Two hooks on top of each pipetting tool hold it to a robot's ram. Design the hook. The datum is its own centre line and the tool's top face.

- The ram's foot, 8 mm thick, rests on that face. Its window for the hook is 8 mm wide and reaches 8 mm to the nose side and 4 mm to the other.
- A sliding latch, 2 mm thick, lies on the foot. A spring moves its edge in from the nose side to 4.8 mm from the centre line; it can go 1.5 mm further. To release, it withdraws to 7.6 mm.
- The latch must pull the tool tight, without rattle, and stay put under load.
- The tool is centred only when the foot is 16 mm above the face or closer, so stay within that height.
- The tool's top is 4 mm thick, with a pocket 6.5 x 10 mm, 1 mm deep. It is open from below during assembly.

Load: a 100 N plunger push plus 5 N of weight, shared by two hooks. Quantity 2,400 a year.

A flat hook cut from 6 mm stainless 304 plate has its whole working outline in one laser cut.

The nose reaches 7 mm from the centre line, so the latch bites 2.2 mm and clears by 0.6 mm when withdrawn. The nose's underside is a 10 degree ramp that meets the latch's top edge 10 mm above the tool. The spare 1.5 mm of latch travel takes up 1.5 x tan 10° = 0.26 mm of wear and tolerance. The latch rubs on the ramp and on the foot, so friction of about 0.09 at each face stops it from being pushed back.

The 6 mm square foot sits in the pocket, which keeps the hook from turning. An M3 thread from below takes a countersunk screw.

Each hook carries 53 N at 4.8 mm. In the bored shank that is about 9 MPa, so the size comes from the thread and the window, not from strength. Tumbling removes the cut's burrs.

The model, in build123d:

```python
"""Hook. The latch bears on the ramp under its nose, and so draws the tool's top against the ram's foot."""

from math import radians, tan
from build123d import *

DOWN = (0, 0, -1)
UNDER = (Align.CENTER, Align.CENTER, Align.MAX)
CUT = Mode.SUBTRACT
FOOT_T = 8
LATCH_T = 2
HOOK_W = 6
HOOK_NOSE = 4
HOOK_H = 16
HOOK_RAMP = 10
HOOK_BITE = 2.2


def sites(way, points):
    return [Location(Plane(p, z_dir=way)) for p in points]


PITCH = {2: 0.4, 2.5: 0.45, 3: 0.5, 4: 0.7, 5: 0.8, 8: 1.25}


def bore(places, d, depth):
    with Locations(*places):
        Cylinder(d / 2, depth, align=UNDER, mode=CUT)


def thread(places, d, depth):
    bore(places, d, depth)
    bore(places, d - PITCH[d], depth + 2 * PITCH[d])


def profile(plane, points, start, end, radius=0):
    """A polygon on plane, drawn out from start to end along the plane's normal."""
    with BuildPart() as bar:
        with BuildSketch(plane.offset(start)) as section:
            Polygon(*points, align=None)
            if radius:
                fillet(section.vertices(), radius)
        extrude(amount=end - start, dir=plane.z_dir)
    return bar.part


y = HOOK_W / 2
tip, root = (FOOT_T + LATCH_T + run * tan(radians(HOOK_RAMP)) for run in (HOOK_BITE, HOOK_BITE - HOOK_NOSE))
with BuildPart() as hook:
    add(profile(Plane.YZ, [(-y, -1), (y, -1), (y, HOOK_H - 1), (y - 1, HOOK_H), (1 - y, HOOK_H), (-y - HOOK_NOSE, tip + 2), (-y - HOOK_NOSE, tip), (-y, root)], -y, y))
    thread(sites(DOWN, [(0, 0, -1)]), 3, 6)

result = hook.part
```
